- Holds the home sensor beside a linear axis, at a place that the fitter sets by sliding it.
- Datum: centre line of the T-slot in the axis's side, on the side face; x along the axis from the sensor's end, y outward, z up.
- Slot: takes M3 square nuts anywhere along it.
- Sensor: 13.6 mm wide, 4 g. Its seat is 15 mm below the slot, its centre at y 10.5. Two M3 screws, 7 mm apart across, at x 3.5, with nuts underneath.
- Sensor lead: leaves along x, in a stiff sleeve up to x 39.
- A stick-on lead clip, 10.6 × 10 mm, goes under the seat at x 21.
- Carriage: passes 5.2 mm above the slot's centre line.
- Indoors; 600 a year.

A light sensor on a slot needs only an angle: 1.5 mm DC01, cut by laser, bent once and zinc plated. The upright leg lies on the axis's side and the shelf carries the sensor 15 mm below the slot.

The leg ends 3.8 mm above the slot's centre line, 1.4 mm under the passing carriage. Two 3.4 mm holes, 45.5 mm apart, stop the bracket from turning in the slot. Loosening their screws lets it slide.

The shelf is 52.5 mm long, so it shields the sensor's sleeve from below and gives the clip a flat underside between the sensor's nuts and the far end. It reaches to y 17.3, level with the sensor's outer side, and its outer corners are rounded by 1 mm. Two 3.2 mm holes take the sensor. The far end has a keyhole-shaped opening with a small round hole on each side.

The model, in FreeCAD:

```python
"""X home bracket."""

import FreeCAD as App
import Part
from FreeCAD import Vector

BRACKET_LONG, BRACKET_T, BRACKET_R = 52.5, 1.5, 1
BRACKET_SCREW_AT = 3.5
SENSOR_WIDE = 13.6
SENSOR_HOLES = 7

high = 46
room = 14           # half the width inside
beam_y = 29
shelf = 26.5        # height of the sensors' seat
head = room + 4.5
slot_z = high - 4.5

CLEAR = {1.6: 1.8, 2: 2.4, 3: 3.4, 4: 4.5, 5: 5.5}
UP = Vector(0, 0, 1)
AHEAD = Vector(1, 0, 0)
LEFT = Vector(0, 1, 0)
BOTH = (1, -1)


def edges_at(shape, points):
    return [e for e in shape.Edges if any(e.CenterOfMass.distanceToPoint(p) < 0.01 for p in points)]


def bracket_fold(wide, top):
    """y runs out from the base's side, z up from the sensor's seat."""
    t = BRACKET_T
    line = [(0, 0, top), (0, 0, -t), (0, wide, -t), (0, wide, 0), (0, t, 0), (0, t, top), (0, 0, top)]
    sheet = Part.Face(Part.makePolygon([Vector(*p) for p in line])).extrude(AHEAD * BRACKET_LONG)
    inside = Vector(BRACKET_LONG / 2, t, 0)
    outside = Vector(BRACKET_LONG / 2, 0, -t)
    sheet = sheet.makeFillet(BRACKET_R, edges_at(sheet, [inside]))
    return sheet.makeFillet(BRACKET_R + t, edges_at(sheet, [outside]))


def punch(face, points, d, t):
    return [Part.makeCylinder(d / 2, t, Vector(*p), face * -1) for p in points]


middle, end = beam_y - head, BRACKET_LONG
wide = middle + SENSOR_WIDE / 2

bracket = bracket_fold(wide, slot_z - shelf + 3.8)
corners = [Vector(x, wide, -BRACKET_T / 2) for x in (0, end)]
bracket = bracket.makeFillet(1, edges_at(bracket, corners))

window = Part.makeBox(5.6, 4.8, BRACKET_T, Vector(end - 8 - 5.6 / 2, middle - 4.8 / 2, -BRACKET_T))
window = window.makeFillet(0.8, [e for e in window.Edges if e.BoundBox.ZLength > 1])
slot = Part.makeBox(12, 2.8, BRACKET_T, Vector(end - 12 / 2, middle - 2.8 / 2, -BRACKET_T))

cuts = [window, slot]
cuts += punch(UP, [(end - 2.8, middle + s * 3.8, 0) for s in BOTH], 2.4, BRACKET_T)
cuts += punch(LEFT, [(x, BRACKET_T, slot_z - shelf) for x in (BRACKET_SCREW_AT, end - BRACKET_SCREW_AT)], CLEAR[3], BRACKET_T)
cuts += punch(UP, [(BRACKET_SCREW_AT, middle + s * SENSOR_HOLES / 2, 0) for s in BOTH], 3.2, BRACKET_T)

result = bracket.cut(cuts).removeSplitter()
Part.show(result)
```
